In each of a gimbal's three motors a hollow stainless shaft ends at z = 14 in an M8 x 0.5 thread, and the bearing below it has to be clamped with about 600 N on its inner ring, 8 to 9.3 mm in diameter at z = 11, while the fixed outer ring, flush with it, stays free. The same part must carry the angle sensor's ring magnet, 14 mm outside, 10 mm bore and 2 mm thick, true to the axis and with its middle near z = 12.8, level with two magnetic sensors beside it, without disturbing its field. Nothing may stand above the shaft's end, and the shaft's bore stays clear for wires; 4,500 a year.

A threaded ring that clamps below and seats the magnet above saves a separate magnet holder. It is turned in free-cutting brass, which is non-magnetic and doesn't gall on a stainless thread. Nose, thread and magnet seat are cut in one chucking, so the magnet runs true.

A nose 9.2 mm across and 0.3 mm high touches only the inner ring, and the wider flange clears the outer one by that 0.3 mm. The height of 3 mm ends flush with the shaft. About 1 N m draws it to 1 / (0.2 x 0.008) = 625 N; thread lock holds it.

The 12 mm flange ends at 0.8 mm, so the magnet lies from z = 11.8 to 13.8, with its middle at 12.8. Its seat is 9.94 mm across, which leaves 0.03 mm a side for adhesive. There is no room for a hexagon, so a slot 1.5 mm wide and 0.6 mm deep across the top takes a forked driver, whose prongs pass either side of the shaft's end.

CAD program (CadQuery, mm):

```python
"""Preload nut. M8 x 0.5, drawn to 1 N m on thread lock; clamps the inner rings and carries the encoder magnet. Its nose stands on z = 0, which is z = 11 in the motor"""

import cadquery as cq

LEAD_IN = 0.3
BEARING_BORE = 8
HUB_D = 9.2
NUT_H = 3
NUT_SEAT = 0.8
NUT_D = 12
NUT_SLOT_W = 1.5
NUT_SLOT_DEPTH = 0.6
SENSE_BORE = 10

NUT_PROFILE = [
    (BEARING_BORE / 2, 0), (HUB_D / 2, 0), (HUB_D / 2, LEAD_IN), (NUT_D / 2, LEAD_IN), (NUT_D / 2, NUT_SEAT), (SENSE_BORE / 2 - 0.03, NUT_SEAT),
    (SENSE_BORE / 2 - 0.03, NUT_H - LEAD_IN), (SENSE_BORE / 2 - 0.03 - LEAD_IN, NUT_H), (BEARING_BORE / 2, NUT_H),
]

nut = (
    cq.Workplane("XZ")
    .polyline(NUT_PROFILE)
    .close()
    .revolve(360, (0, 0), (0, 1))
    .faces(">Z")
    .workplane(origin=(0, 0, NUT_H))
    .rect(NUT_D, NUT_SLOT_W)
    .cutBlind(-NUT_SLOT_DEPTH)
)

result = nut
```
